This is the middle layer of a small steering servo's housing. It surrounds the motor and electronics and must carry the motor's heat outside.

Zero is the output axis, at this layer's lower end.

- Layers above and below: outline 40.3 x 20.2 mm, corners 1 mm, from x -10 to 30.3. They sit at heights 0 and 22.6.
- Both have six locating lips, 1 mm high and 0.8 mm thick, whose outsides form a 37.6 x 17.5 mm rectangle: one on each side, from x 5 to 12, and two at each end, 1.2 mm wide, at y ±4.4.
- Motor: 17 mm across, upright at x 19.3, from height 0.6 to 21.1. It gives off 2 W for long periods.
- A 17 mm round plinth enters above the motor, with a 6.9 mm round boss at its edge, at x 10.75.
- Sensor and bearing housing hang round x 0, up to 17 mm wide.
- Four 2 mm screws run through at x -7.6 and 27.9, y ±7.7.
- A rubber grommet at the x -10 end needs an opening 5.6 mm wide and 2.8 high, from the lower end.
- A circuit board is pressed against the lower end.
- 50,000 a year.

Heat decides the material. Nylon would keep the motor's 2 W inside, so this layer is aluminium 6063. Everything it holds runs straight from end to end, which suits a hollow extrusion: sawn, faced to 22.6 mm and anodised.

The motor stands in a 17.3 mm cradle. That leaves 0.15 mm for heat-conducting silicone, and also admits the plinth. At the sides the cradle is part of the outer wall, 1.45 mm thick at its thinnest, so heat has a short way out. Toward the sensor the cradle is open over 9.2 mm, which admits the boss; at the far end it opens into a screw slot.

The other walls are 1.2 mm, which gives the neighbours' lips 0.15 mm of play. A slot 2.4 mm wide across each end passes two screws, so no long holes are drilled. The cradle's lower edge is the seat for the board.

The one feature that is not in the profile is the grommet's notch, 5.6 x 2.8 mm, milled through the end wall.

The model, in CadQuery:

```python
"""Middle case. The brief's zero height, the lower end, lies at Z = 4.4 here."""

import cadquery as cq

LENGTH, WIDTH, CORNER = 40.3, 20.2, 1
LEAD_END = -10
MID = LEAD_END + LENGTH / 2
Z_CASE = 4.4
Z_DECK = 27
CASE_WALL = 1.2
CRADLE_D = 17.3
CRADLE_GAP = 9.2
SCREW_INSET = 2.4


class Teeth:
    def __init__(self, module, count):
        self.module = module
        self.count = count

    @property
    def pitch_r(self):
        return self.module * self.count / 2


MOTOR_PINION, WHEEL_1 = Teeth(0.3, 9), Teeth(0.3, 48)
PINION_3, OUTPUT_WHEEL = Teeth(0.5, 10), Teeth(0.5, 33)
CENTRE_X = OUTPUT_WHEEL.pitch_r + PINION_3.pitch_r
MOTOR_X = CENTRE_X + WHEEL_1.pitch_r + MOTOR_PINION.pitch_r
NOTCH_WIDTH = 5.6
Z_NOTCH = 7.2

long, wide, channel = LENGTH - 2 * CASE_WALL, WIDTH - 2 * CASE_WALL, SCREW_INSET - CASE_WALL
height = Z_DECK - Z_CASE
slot_x = long / 2 - channel

case = (
    cq.Workplane("XY", origin=(MID, 0, Z_CASE))
    .rect(LENGTH, WIDTH)
    .extrude(height)
    .edges("|Z")
    .fillet(CORNER)
)

# The profile's hollow: a room for the electronics, the motor's cradle, open at both ends, and a slot across each end for two screws
hollow = (
    cq.Workplane("XY", origin=(0, 0, Z_CASE))
    .moveTo(LEAD_END + 4.8 + 18.4 / 2, 0)
    .rect(18.4, wide)
    .extrude(height)
    .moveTo(MOTOR_X, 0)
    .circle(CRADLE_D / 2 + CASE_WALL)
    .cutBlind(height)
    .moveTo(MOTOR_X, 0)
    .circle(CRADLE_D / 2)
    .extrude(height)
    .moveTo(MOTOR_X - CRADLE_D / 2, 0)
    .rect(CRADLE_D, CRADLE_GAP)
    .extrude(height)
    .moveTo(LEAD_END + CASE_WALL + 5 / 2, 0)
    .rect(5, 13)
    .extrude(height)
    .pushPoints([(MID - slot_x, 0), (MID + slot_x, 0)])
    .slot2D(wide, 2 * channel, 90)
    .extrude(height)
)
case = (
    case.cut(hollow)
    .edges("|Z")
    .filter(
        lambda e: abs(e.Center().x - MID) < long / 2 - 1
        and not 7.6 < abs(e.Center().y) < 7.8
        and abs(e.Center().y) > 1
    )
    .fillet(0.4)
)

# Notch for the grommet
notch = cq.Workplane("XY", origin=(LEAD_END, 0, Z_CASE)).rect(4, NOTCH_WIDTH).extrude(Z_NOTCH - Z_CASE)

result = case.cut(notch)
```
